Design the front end of a NEMA 23 stepper motor. It bolts the motor to a machine plate and centres the front bearing on the stator; the air gap is only 0.065 mm. z runs rearward from the mounting face.

- Plate: pilot 38.1 mm h8, 1.6 mm forward; four 5.1 mm holes on a 47.14 mm square. Screws with 8.5 mm heads come from behind. Only pilot and shaft stand forward.
- Stator: 56.4 mm square, its corners cut away from 19 mm off both middle planes so that the plate's screws can pass; face at z = 11, bore 35 JS5. The rotor starts at z = 13.2.
- Insulated winding ends: octagon 50.6 mm across flats, bore 36.6 mm, forward to z = 5.2.
- Bearing: 22 x 7 mm, front at z = 1.2, behind a 21 x 15 x 0.5 mm shim. It brings 66 N radially and 31 N forward.
- Shaft: 6.35 mm.
- Four M3 tie screws at (25.4, -15.8), repeated every 90 degrees; heads 5.6 x 2.4 mm, 1.5 kN each.

Need: 20,000 a year.

The air gap decides this part: bearing seat and stator bore must share one axis. At 20,000 a year I die-cast it in A380 with 1 to 3 degrees of draft and machine only what fits.

A hub rises through the winding's bore and ends in a 34.995 mm js6 spigot, 1.5 mm long. In the stator it runs from 0.009 mm tight to 0.019 mm loose. The 22.007 mm seat is bored from the same side, within 0.02 mm of the spigot; pilot and face are then turned with the bell located on that hub.

The seat's floor is at z = 0.7, so the shim puts the bearing at 1.2. A relief of 18.6 x 0.3 mm makes the shim bear near its rim, in line with the outer ring.

The flange is 5 mm thick. Behind it the corners are cut away for the screw heads. The tie screws sit in pockets 3.2 mm deep, which leaves their heads 0.8 mm behind the face. The winding's room goes down to z = 4.5, 0.7 mm clear.

The part in CadQuery (millimetres):

```python
"""Front bell."""

import math
import cadquery as cq

FRAME = 56.4
CORNER_R = 3
CHANNEL_AT = 19  # the corner channels begin this far from the middle planes
CHANNEL_R = 4.6
CHANNEL_EDGE_R = 1.5
STOCK = 0.4  # left on the castings where they are machined
CAST_R = 0.8  # inside corners of the castings
MOUNT_SQUARE = 47.14
MOUNT_D = 5.1
MOUNT_CHAMFER = 0.4
PILOT_D = 38.1
PILOT_H = 1.6
PILOT_CHAMFER = 0.3
RELIEF_W = 1
RELIEF_DEPTH = 0.1  # runs out as the turning tool leaves it
OPENING_D = 10.5
FLANGE_T = 5
FLANGE_CHAMFER = 0.6
BELL_L = 11
BELL_DRAFT = 1
BELL_FLOOR = 4.5
TIE_OUT, TIE_SIDE = 25.4, 15.8
POCKET_W = 8.2
POCKET_DEPTH = 3.2  # keeps the heads behind the mounting face
POCKET_DRAFT = 3
POCKET_MOUTH_R = 1.2
M3_CLEAR = 3.4
ROOM = 25.9  # apothem of the octagon at the joint face
ROOM_R = 2
ROOM_DRAFT = 2
SPIGOT_D = 34.995  # a transition fit in the stator bore, so that the magnets can't draw a bell aside
SPIGOT_L = 1.5
SPIGOT_RELIEF = 0.25
HUB_DRAFT = 1.5
HUB_MOUTH_D = 30
LEAD_IN = 0.3
BEARING_D = 22
SEAT_D = 22.007
SEAT_RELIEF_D, SEAT_RELIEF = 18.6, 0.3
FRONT_BEARING_Z = 1.2
SHIM_T = 0.5
FRONT_SEAT_Z = FRONT_BEARING_Z - SHIM_T
POLES = 8


def tan(degrees):
    return math.tan(math.radians(degrees))


def turned(point, degrees):
    c, s = math.cos(math.radians(degrees)), math.sin(math.radians(degrees))
    return point[0] * c - point[1] * s, point[0] * s + point[1] * c


def four(point):
    return [turned(point, 90 * k) for k in range(4)]


TIE_SCREWS = four((TIE_OUT, -TIE_SIDE))
MOUNT_HOLES = four((MOUNT_SQUARE / 2, MOUNT_SQUARE / 2))


def revolved(points):
    """A half section (radius, z), revolved about z."""
    return cq.Workplane("XZ").polyline(points).close().revolve(360, (0, 0, 0), (0, 1, 0))


def frame_corners():
    """The scalloped outline of the stack as (x, y, radius)."""
    half = FRAME / 2
    quarter = [((half, CHANNEL_AT), CHANNEL_EDGE_R), ((CHANNEL_AT, CHANNEL_AT), CHANNEL_R), ((CHANNEL_AT, half), CHANNEL_EDGE_R)]
    return [(*turned(p, 90 * k), r) for k in range(4) for p, r in quarter]


def rounded(corners, z=0):
    """A closed wire from corners (x, y, radius)."""
    points = [cq.Vector(x, y, z) for x, y, _ in corners]
    face = cq.Face.makeFromWires(cq.Wire.makePolygon(points, close=True))
    for radius in sorted({c[2] for c in corners} - {0}):
        spots = [(x, y, z) for x, y, r in corners if r == radius]
        face = face.fillet2D(radius, [v for v in face.Vertices() if any(math.dist(v.toTuple(), s) < 1e-4 for s in spots)])
    return face.outerWire()


def screw_pocket():
    """The pocket of a tie screw's head, open to the flange's edge."""
    def outline(z):
        half = POCKET_W / 2 - z * tan(POCKET_DRAFT)
        edge = FRAME / 2 - FLANGE_CHAMFER
        side = [(TIE_OUT - half, half, half - 0.05), (edge, half, POCKET_MOUTH_R), (edge + 2, half + 2, 0)]
        return rounded([(x, way * y - TIE_SIDE, r) for way in (1, -1) for x, y, r in side[::-way]], z)

    pocket = cq.Workplane(obj=cq.Solid.makeLoft([outline(POCKET_DEPTH), outline(-1)], True))
    return pocket.faces(">Z").edges("not >X").fillet(0.5)


mouth, tip = BELL_L + STOCK, BELL_L + SPIGOT_L

# the bearing hub as cast
outside = SPIGOT_D / 2 + STOCK
hub = revolved([(0, BELL_FLOOR), (outside + (tip - BELL_FLOOR) * tan(HUB_DRAFT), BELL_FLOOR), (outside, tip), (0, tip)])

# the room for the end turns
octagon = cq.Sketch().regularPolygon(ROOM / math.cos(math.pi / POLES), POLES, 180 / POLES).vertices().fillet(ROOM_R)
room = (
    cq.Workplane("YX", origin=(0, 0, mouth))
    .placeSketch(octagon)
    .extrude(mouth - BELL_FLOOR, taper=ROOM_DRAFT)
    .cut(hub)
    .faces("<Z").edges().fillet(CAST_R)
)
hub_mouth = revolved([(0, tip), (HUB_MOUTH_D / 2, tip), (BEARING_D / 2 - STOCK, BELL_L), (0, BELL_L)])

# the casting
flange = (
    cq.Workplane("YX", origin=(0, 0, FLANGE_T))
    .placeSketch(cq.Sketch().rect(FRAME, FRAME).vertices().fillet(CORNER_R))
    .extrude(FLANGE_T + STOCK, taper=BELL_DRAFT)
    .faces("<Z").edges().chamfer(FLANGE_CHAMFER + STOCK)
)
body = (
    cq.Workplane("XY", origin=(0, 0, FLANGE_T))
    .newObject([rounded(frame_corners(), FLANGE_T)])
    .toPending()
    .extrude(mouth - FLANGE_T, taper=BELL_DRAFT)
)
pilot_boss = cq.Workplane("XY", origin=(0, 0, -PILOT_H)).circle(PILOT_D / 2 + STOCK).extrude(PILOT_H)
bell = flange.union(body).union(pilot_boss).union(hub).cut(room).cut(hub_mouth)
pocket = screw_pocket()
for k in range(4):
    bell = bell.cut(pocket.rotate((0, 0, 0), (0, 0, 1), 90 * k))

# NEMA 23 face: flange, pilot and the relief at its foot
pilot = PILOT_D / 2
bell = bell.cut(revolved([
    (FRAME, 0), (pilot + RELIEF_W, 0), (pilot, RELIEF_DEPTH), (pilot, PILOT_CHAMFER - PILOT_H),
    (pilot - PILOT_CHAMFER - 1, -PILOT_H - 1), (FRAME, -PILOT_H - 1),
]))

# What the lathe takes off the joint face and spigot. A film of sealant closes the joint.
r = SPIGOT_D / 2
relief, reach = BELL_L - SPIGOT_RELIEF, r + 2
bell = bell.cut(revolved([
    (r, relief), (reach, relief), (reach, BELL_L), (FRAME, BELL_L), (FRAME, tip + 1),
    (0, tip + 1), (0, tip), (r - LEAD_IN, tip), (r, tip - LEAD_IN),
]))

# The bored bearing seat with its lead-in and the relief in its floor
r = SEAT_D / 2
bell = bell.cut(revolved([
    (0, FRONT_SEAT_Z - SEAT_RELIEF), (SEAT_RELIEF_D / 2, FRONT_SEAT_Z - SEAT_RELIEF), (SEAT_RELIEF_D / 2, FRONT_SEAT_Z),
    (r, FRONT_SEAT_Z), (r, BELL_L - LEAD_IN), (r + 2 + LEAD_IN, BELL_L + 2), (0, BELL_L + 2),
]))

top = cq.Workplane("XY", origin=(0, 0, tip))
bell = bell.copyWorkplane(top).pushPoints([(0, 0)]).hole(OPENING_D)
bell = (
    bell.copyWorkplane(cq.Workplane("YX"))
    .pushPoints(MOUNT_HOLES)
    .cskHole(MOUNT_D, MOUNT_D + 2 * MOUNT_CHAMFER, 90, FLANGE_T + 1)
)
bell = bell.copyWorkplane(top).pushPoints(TIE_SCREWS).hole(M3_CLEAR)

result = bell
```
